A robot mower cuts with three of these, so 150,000 a year plus spares. Each swings freely on a round shoulder, 6 mm in diameter and 1.2 mm long, under a screw head of 11 mm. The pivot runs on a 63.6 mm radius at 3,000 rpm, and the tips must cut a circle of 180 mm. The disc turns either way, so that wear is shared. The part meets wet grass, sand and the odd stick, and the owner replaces it when it is dull.

The part has to be cheap, thin and hard. Stainless 420 strip hardens well and survives wet grass. It is blanked with its hole in one stroke, hardened, then ground.

It measures 35 x 18 x 0.61 mm. The hole lies 9 mm from one end, which leaves 26 mm of reach, and the outer corners then run on the 180 mm circle. Both long edges are ground at 20°, so it cuts in either direction. A land of 0.05 mm keeps the edge from crumbling.

The hole is 6.3 mm, with 0.15 a side on the shoulder, and 0.6 mm of the shoulder's length stays free. So the blade folds back when it hits something.

It weighs about 2.6 g. At 3,000 rpm that pulls with 0.0026 × 0.073 × 314² = 19 N, or about 3 MPa beside the hole.

The model, in FreeCAD:

```python
"""Blade. Ground on both long edges, so that it cuts whichever way the disc runs."""

import math
import FreeCAD as App
import Part
from FreeCAD import Vector

BLADE = (35, 18, 0.61)
BLADE_HOLE = 6.3
BLADE_EYE = 9
BEVEL, LAND = 20, 0.05


length, width, t = BLADE
run = (t - LAND) / math.tan(math.radians(BEVEL))

blank = Part.makeBox(length, width, t, Vector(-BLADE_EYE, -width / 2, 0))
blank = blank.makeFillet(1, [e for e in blank.Edges if e.BoundBox.ZLength > t / 2])

half = [(width / 2, 0), (width / 2, LAND), (width / 2 - run, t)]
points = [Vector(-40, y, z) for y, z in half + [(-y, z) for y, z in reversed(half)]]
section = Part.Face(Part.makePolygon(points + points[:1]))
part = blank.common(section.extrude(Vector(80, 0, 0)))

part = part.cut(Part.makeCylinder(BLADE_HOLE / 2, t + 2, Vector(0, 0, -1)))

result = part.removeSplitter()
Part.show(result)
```
